A toy's flip-up lid turns on two stubs that lie in open saddles. This part closes the saddles. Millimetres; x across, y forward, z up, in the toy's frame.
- Hinge axis along x at y −42, z 90.2. Stubs are 4 in diameter and start at x ±7; the lid's arms begin at x ±10.5.
- Saddles at x ±9.1, up to 2 wide, support the stubs from below and in front only.
- It stands on a floor at z 84.5, which is 4.4 thick, with clearance holes for 2.6 × 12 screws from below at (±3.9, −42.5).
- The lid's rim sweeps past 8.5 from the hinge axis.
- With 30 N on the open lid, each stub pushes up and back with about 200 N.
- The lid must turn freely by hand.
- 40,000 a year.

The stubs push up and back, exactly where the saddles are open, so the cap needs a roof and a rear wall close to them. Both stand 0.1 mm off the stub, which lets it turn but not climb.

I choose moulded nylon: it is tough under a sudden load, and the stubs can turn in it dry. The rooms over the stubs open downward, forward and to the sides, so the core forms them without slides.

The two screws stand between the stubs, as near to the load as the rooms allow. They reach 12 − 4.4 = 7.6 mm into the cap. A slot between them cores out the thick middle, but as drawn only its lowest 3.7 mm. Above that the nylon is still about 5.7 mm thick, against 1.6 mm in the rear wall, and will sink or hold voids. Before the mould is cut, the slot must go up to z 93.8, level with the ends of the pilot holes; that leaves 1.7 mm between slot and pilot hole. The roof over the stubs stays up to 4.2 mm thick, because it takes their push, and can still hold voids. So the gate must feed the roof, from the sloping back, and be large enough to pack it until it sets; saw the first mouldings through there to check.

The foot is 20.7 mm wide between arms 21 mm apart. The sides lean 3°, and the back slopes away toward the top. The farthest upper corner is 8.1 mm from the axis, inside the sweep of the lid's rim.

The part in build123d (millimetres):

```python
"""Hinge cap."""

import math
from collections import namedtuple
from functools import cache
from build123d import *

WALL = 1.4
GAP = 0.2
RIB_DRAFT = 0.6
SHUT_DRAFT = 3  # edges along which cavity and core shut on each other
FAR = 150  # a cut of this size goes through everything
Screw = namedtuple("Screw", "d length pilot clear boss well")
CASE = Screw(2.6, 8, 2.1, 2.9, 5.4, 5.8)
DECK_TOP = 98.5
RECESS_FLOOR = 84.5
HINGE_Y, HINGE_Z, STUB_D = -42, 90.2, 4
CAP_W, CAP_FRONT = 20.4, -39.7
CAP_SCREW = (3.9, -42.5)


def slope(angle):
    return math.tan(math.radians(angle))


def both(*places):
    """Each place on the left and on the right."""
    return [(side * x, y) for x, y in places for side in (-1, 1)]


CAP_BACK, CAP_ROOF = HINGE_Y - STUB_D / 2 - 0.1, HINGE_Z + STUB_D / 2 + 0.1
BASE = (Align.CENTER, Align.CENTER, Align.MIN)


def across(axis, at):
    """The plane square to an axis. Places on it are (y, z), (x, z) or (x, y)."""
    return {"x": Plane.YZ.offset(at), "y": Plane.XZ.offset(-at), "z": Plane.XY.offset(at)}[axis]


def boss(places, root, tip, d, axis="z", draft=RIB_DRAFT, mode=Mode.ADD):
    """Round bosses that narrow from root to tip, where they are d across."""
    way = Vector([math.copysign(axis == name, tip - root) for name in "xyz"])
    length = abs(tip - root)
    with Locations(*[Plane(across(axis, root).from_local_coords(place), z_dir=way).location for place in places]):
        if draft:
            Cone(d / 2 + length * slope(draft), d / 2, length, align=BASE, mode=mode)
        else:
            Cylinder(d / 2, length, align=BASE, mode=mode)


def bore(places, mouth, floor, d, axis="z", draft=0):
    """Round holes, d across at their floor."""
    boss(places, mouth, floor, d, axis, draft, Mode.SUBTRACT)


def pilot(places, mouth, floor, screw, axis="z"):
    """Pilot holes with a lead-in, drafted about the middle of the thread."""
    bore(places, mouth, floor, screw.pilot - (2 * abs(floor - mouth) - screw.length) * slope(RIB_DRAFT), axis, RIB_DRAFT)
    bore(places, mouth, mouth + math.copysign(0.3, floor - mouth), screw.pilot, axis, draft=45)


def rib(places, root, tip, size, axis="z", corner=0, turn=0, draft=RIB_DRAFT, mode=Mode.ADD):
    """Ribs or blocks that narrow from root to tip, where they have the size given."""
    solids = []
    for place in places:
        ends = []
        for at, grow in ((root, abs(tip - root) * slope(draft)), (tip, 0)):
            with BuildSketch(across(axis, at)) as end, Locations(place):
                if corner:
                    RectangleRounded(size[0] + 2 * grow, size[1] + 2 * grow, corner + grow, rotation=turn)
                else:
                    Rectangle(size[0] + 2 * grow, size[1] + 2 * grow, rotation=turn)
            ends.append(end.sketch.face().outer_wire())
        solids.append(Solid.make_loft(ends, ruled=True))
    add(solids, mode=mode)


def pocket(places, mouth, floor, size, axis="z", corner=0, turn=0, draft=0):
    rib(places, mouth, floor, size, axis, corner, turn, draft, Mode.SUBTRACT)


def plate(points, start, end, axis="z", mode=Mode.ADD):
    """A polygon drawn across the axis, from start to end."""
    with BuildSketch(across(axis, start)) as outline:
        add(Face(Wire.make_polygon(points)))
    extrude(outline.sketch, end - start, dir=[axis == name for name in "xyz"], mode=mode)


@cache
def hinge_cap_form():
    back, top = CAP_BACK - WALL, DECK_TOP - 0.4
    lean = (top - RECESS_FLOOR) * slope(SHUT_DRAFT)
    with BuildPart() as form:
        plate([(back - 0.35, RECESS_FLOOR), (CAP_FRONT, RECESS_FLOOR), (CAP_FRONT - lean, top), (CAP_FRONT - 2.2, top), (back - GAP, CAP_ROOF + 1.5)], -CAP_W, CAP_W, "x")
        fillet(form.edges().filter_by(Axis.X).filter_by_position(Axis.Z, CAP_ROOF, top + 1).filter_by_position(Axis.Y, -FAR, CAP_FRONT - 2), 1.5)
        rib([(0, HINGE_Y)], RECESS_FLOOR, top + 1, (CAP_W + GAP - 2 * lean, 20), draft=SHUT_DRAFT, mode=Mode.INTERSECT)
    return form.part


@cache
def make_hinge_cap():
    with BuildPart() as cap:
        add(hinge_cap_form())
        pocket(both((CAP_SCREW[0] + CASE.boss / 2 + 5, CAP_BACK + 5)), RECESS_FLOOR, CAP_ROOF, (9.8, 10), draft=RIB_DRAFT)  # over the stubs
        pocket([(0, CAP_BACK + 5.4)], RECESS_FLOOR, HINGE_Z - STUB_D / 2, (2.2, 10), corner=0.8, draft=RIB_DRAFT)
        pilot(both(CAP_SCREW), RECESS_FLOOR, CAP_ROOF + 1.5, CASE)
    return cap.part


result = make_hinge_cap()
```
